The encoders of a welding arm are kept alive by a small battery board. It sits behind a window in the arm's rear plate, and a fitter must be able to draw it out from outside. Design the lid that shuts the window and carries the board.

From the window's centre: the window is 88 × 60; the plate has M4 threads at ±40, ±36; other fittings on the plate leave 112 × 92 free. A 1 mm rubber gasket lies between. The board is 84 × 56 and 1.6 thick, with holes for M3 screws at ±38, ±24. Its cells face into the base, and its solder side, toward the lid, needs 3 mm of air.

Expect spatter and dust outside, and a few openings in the arm's life. Quantity: 300 a year.

Lid and board should come out in one hand, so the board hangs on the lid. The lid is a flat piece of S235, 104 × 84 × 3 mm with 5 mm corners, laser-cut and zinc-plated.

It overlaps the window by 8 mm at the ends and 12 mm along the long sides. The four M4 screws sit in the middle of the wider strips, where the gasket has rubber on both sides of each hole.

Four Ø4.2 holes at ±38, ±24 take press-in M3 standoffs, 8 mm long. The 3 mm sheet grips them over its full thickness and leaves the board 5 mm behind the lid, more than the solder side needs. The board clears the window by 2 mm all round, so it passes straight through.

The part in CadQuery (millimetres):

```python
"""Battery cover."""

import cadquery as cq

CLEARANCE = 4.5
PLATE_THICK = 3
BOARD_HOLES = [(u, v) for u in (-38, 38) for v in (-24, 24)]
STANDOFF = 4.2
HATCH = (104, 84, 5)
HATCH_SCREWS = [(u, v) for u in (-40, 40) for v in (-36, 36)]


def make_battery_cover():
    length, width, radius = HATCH
    return (
        cq.Workplane("XY")
        .box(length, width, PLATE_THICK, centered=(True, True, False))
        .edges("|Z")
        .fillet(radius)
        .faces(">Z")
        .workplane(origin=(0, 0, PLATE_THICK))
        .pushPoints(BOARD_HOLES)
        .hole(STANDOFF)
        .faces(">Z")
        .workplane(origin=(0, 0, PLATE_THICK))
        .pushPoints(HATCH_SCREWS)
        .hole(CLEARANCE)
    )


result = make_battery_cover()
```
